Welding wire is live, at up to 36 V while the arc burns, all the way back to its spool, so the steel coupling that leads it into its conduit must not touch the robot. This part carries the coupling on a steel arm. The arm is 90 mm wide and 5 mm thick, with a Ø32 hole and, 29 mm to each side of its centre, a Ø6.6 hole. The coupling has an M16 × 1 thread, a 22 mm hexagon in front and a 22 mm nut behind, and sits in the middle of the Ø32 hole. The conduit tugs on it as the robot moves. Number per year: 300.

A flat plate of insulating plastic is enough: 6 mm acetal, cut by laser with all its holes in one go, and no tooling to pay for. Acetal takes up little moisture and stands the tug of the conduit without cracking.

The coupling passes through a 16.3 mm hole and is clamped by its nut. The nut is 25.4 mm over its corners and lies inside the arm's 32 mm hole, so 3.3 mm of air remains all round it.

Two 6.6 mm holes, 58 mm apart, match the arm. Washers of 12 mm on the M6 screws still leave about 10 mm to the coupling's hexagon. The plate is 64 × 96 mm with rounded corners, so it covers the arm's full width.

The part in CadQuery (millimetres):

```python
"""Guide insulator."""

import cadquery as cq

CLEAR = {3: 3.4, 4: 4.5, 5: 5.5, 6: 6.6, 8: 9, 10: 11, 14: 15.5, 16: 18}
PAD_T = 6

EYE_PITCH = 58
EYE_SCREWS = [(0, y) for y in (-EYE_PITCH / 2, EYE_PITCH / 2)]

result = (
    cq.Workplane("XY")
    .box(64, 96, PAD_T, centered=(True, True, False))
    .edges("|Z")
    .fillet(6)
    .faces(">Z")
    .workplane(origin=(0, 0, PAD_T))
    .hole(16.3)
    .pushPoints(EYE_SCREWS)
    .hole(CLEAR[6])
)
```
